A floating X-ray table top rolls on two rollers at each long edge, and this part is the surface that rests on them. Measured from the top's edge and surface, the rollers are 22 mm across, run 22 to 35 mm in from the edge, and touch the part 15 mm down; each carries up to 3 kN. The table panel's rim is bonded on above, its underside 4.9 mm down. An aluminium edge rail 2,210 mm long lies outside and below, with an upright face 4.8 mm in and 21 holes for M6 screws from below, 14 mm in, at 105 mm pitch. Epoxy bonds the part to the rail's ledge, which lies 15 mm down and ends 20.5 mm in, and takes the shear between the two. A patient seated at the floated end puts 51 kN of tension into the part. The yearly need is 800.

A small roller with 3 kN on it presses the track with an estimated 930 MPa, which would dent aluminium or mild steel. So the track is wear steel of 450 HB, which yields at about 1,200 MPa.

The neighbours leave about 10 mm of height, and a flat bar of 30 x 10 mm fills it. It is sawn to 2,209 mm, half a millimetre short of the rail at each end. At a screw hole 240 mm² remain, so 51 kN make about 210 MPa.

The 21 M6 threads go right through the bar, which gives the screws nearly 10 mm of grip without nuts under the bonded panel. They lie 9 mm from the outer edge, beside the rollers' path, so the running face stays whole there. Drilling in one stack with the bar that the same screws clamp below keeps all 21 holes in line over two metres.

The model, in build123d:

```python
"""Upper track. y = 0 is the table top's edge; z = 0 is the running face, 15 mm below the top's surface, and z points up."""

import math
from build123d import *

def pm(*values):
    """Each value to both sides."""
    return tuple(s * v for v in values for s in (-1, 1))


def grid(xs, ys, zs):
    xs, ys, zs = (v if isinstance(v, (tuple, list)) else (v,) for v in (xs, ys, zs))
    return [(x, y, z) for x in xs for y in ys for z in zs]


def frame(origin, z, x=None):
    return Plane(origin, x_dir=x or (RIGHT if abs(z[0]) < 0.9 else BACK), z_dir=z).location


UP = (0, 0, 1)
DOWN = (0, 0, -1)
RIGHT = (1, 0, 0)
BACK = (0, 1, 0)
CUT = Mode.SUBTRACT
TOP_L = 2230
EDGE_W = 35
END_BAR_T = 10
TOP_TRACK_W = 30
UPPER_TRACK_T = 10
TOP_TRACK_SCREWS = grid([105 * k for k in range(-10, 11)], 14, 0)


def shape(corners):
    """A face through corners (u, v) or (u, v, radius)."""
    marks, edges = [], []
    for k, corner in enumerate(corners):
        here = Vector(*corner[:2])
        a, b = ((Vector(*corners[(k + s) % len(corners)][:2]) - here).normalized() for s in (-1, 1))
        r, half = corner[2] if len(corner) > 2 else 0, math.radians(a.get_angle(b)) / 2
        marks.append([here + a * (r / math.tan(half)), here + (a + b).normalized() * (r / math.sin(half) - r), here + b * (r / math.tan(half))] if r else [here])
    for mark, after in zip(marks, marks[1:] + marks[:1]):
        if len(mark) == 3:
            edges.append(Edge.make_three_point_arc(*mark))
        if (after[0] - mark[-1]).length > 1e-6:
            edges.append(Edge.make_line(mark[-1], after[0]))
    return Face(Wire(edges))


def rect(u0, u1, v0, v1, r=0):
    return shape([(u0, v0, r), (u1, v0, r), (u1, v1, r), (u0, v1, r)])


def laid(sketch, axis, at):
    """A sketch set square to an axis; its u, v are y, z for X; x, z for Y; x, y for Z."""
    return sketch.moved({"X": Plane.YZ.offset(at), "Y": Plane.XZ.offset(-at), "Z": Plane.XY.offset(at)}[axis].location)


def prism(sketch, axis, start, end, mode=Mode.ADD):
    faces = [laid(face, axis, min(start, end)) for face in (sketch if isinstance(sketch, list) else [sketch])]
    extrude(faces, abs(end - start), dir={"X": RIGHT, "Y": BACK, "Z": UP}[axis], mode=mode)


def turned(profile, places=(Location(),), mode=Mode.ADD):
    """A revolve of corners (radius, z) about the z axis of each place."""
    solid = Solid.revolve(laid(shape(profile), "Y", 0), 360, Axis.Z)
    add([solid.moved(place) for place in places], mode=mode)


def barrel(d, z0, z1, bore=0, edge=0):
    """The profile of a cylinder or tube, with chamfered outer edges."""
    outer = [(d / 2 - edge, z0), (d / 2, z0 + edge), (d / 2, z1 - edge), (d / 2 - edge, z1)] if edge else [(d / 2, z0), (d / 2, z1)]
    return [(bore / 2, z0), *outer, (bore / 2, z1)]


HOLE_TABLE = []  # kind, mouth, the way its face looks, size and depth of every hole


def hole_feature(kind, points, out, size, depth, profile):
    HOLE_TABLE.extend((kind, Vector(*p), Vector(*out), size, depth) for p in points)
    turned(profile, [frame(p, out) for p in points], CUT)


def holes(points, out, d, depth):
    """Holes into a face that looks toward out."""
    hole_feature("plain", points, out, d, depth, barrel(d, -depth, 0))


def track_screws(z):
    return [(x, y, z) for x, y, _ in TOP_TRACK_SCREWS]


with BuildPart() as track:
    prism(rect(EDGE_W - TOP_TRACK_W, EDGE_W, 0, UPPER_TRACK_T), "X", *pm(TOP_L / 2 - END_BAR_T - 0.5))
    holes(track_screws(0), DOWN, 6, UPPER_TRACK_T)

result = track.part
```
